A rail launcher throws a 35 kg target drone by two of these fittings, one on each side of the body. Each screws into an M10 thread through a 20 mm thick aluminium block, whose outer face is 44 mm long in the launch direction and 30 mm high. Measured outward from that face, the launcher's 13 mm plate occupies 7.5 to 20.5 mm; its slot is 14.5 mm wide and pulls forward with 2.5 kN. The body's skin ends at 6 mm and leaves a 43 mm hole round the thread. The plate must not slip off sideways, and the fitting has to be replaceable from outside after sea landings. Yearly need: 100.

The pull acts 14 mm from the block, so the fitting sees 2,500 x 14 = 35 N m. The 7.6 mm thread relief could not carry that in bending: it would reach about 810 MPa. A 42 mm collar seats on the block and takes the moment at its edge. The thread then holds about 35,000 / 21 = 1.7 kN in tension, or 37 MPa.

The neck is 14 mm in diameter and 14 mm long, between the 7 mm collar and an 18 mm head that keeps the plate on. Even with the load at the head, the neck bends at 130 MPa.

All diameters share one axis, so it is turned in two chuckings, from 316 for the salt water. Two 4 mm holes, 29 mm apart in the collar, take a pin spanner from outside.

The model, in CadQuery:

```python
"""Launch spool. Along Z, outward from the block's face at z = 0. The slot in the launcher's plate takes its neck."""

import cadquery as cq

SPOOL_COLLAR_D, SPOOL_COLLAR_L, SPOOL_D, SPOOL_L, SPOOL_HEAD_D, SPOOL_HEAD_L, SPOOL_THREAD, SPOOL_THREAD_L, SPANNER_PITCH = 42, 7, 14, 14, 18, 4, 10, 18, 29


def stud(thread, length, relief):
    """A thread below z = 0, with its lead-in and its relief."""
    return [(0, -length), (thread / 2 - 1, -length), (thread / 2, 1 - length), (thread / 2, -relief), (thread * 0.38, -relief), (thread * 0.38, 0)]


top = SPOOL_COLLAR_L + SPOOL_L
spool = (
    cq.Workplane("XZ")
    .polyline([
        *stud(SPOOL_THREAD, SPOOL_THREAD_L, 3), (SPOOL_COLLAR_D / 2, 0), (SPOOL_COLLAR_D / 2, SPOOL_COLLAR_L - 2), (SPOOL_COLLAR_D / 2 - 2, SPOOL_COLLAR_L),
        (SPOOL_D / 2, SPOOL_COLLAR_L), (SPOOL_D / 2, top), (SPOOL_HEAD_D / 2, top), (SPOOL_HEAD_D / 2, top + SPOOL_HEAD_L - 1),
        (SPOOL_HEAD_D / 2 - 1, top + SPOOL_HEAD_L), (0, top + SPOOL_HEAD_L),
    ])
    .close()
    .revolve(360, (0, 0, 0), (0, 1, 0))
    .copyWorkplane(cq.Workplane("XY", origin=(0, 0, SPOOL_COLLAR_L)))
    .pushPoints([(s * SPANNER_PITCH / 2, 0) for s in (1, -1)])
    .hole(4, SPOOL_COLLAR_L + 1)  # for a pin spanner
)

result = spool
```
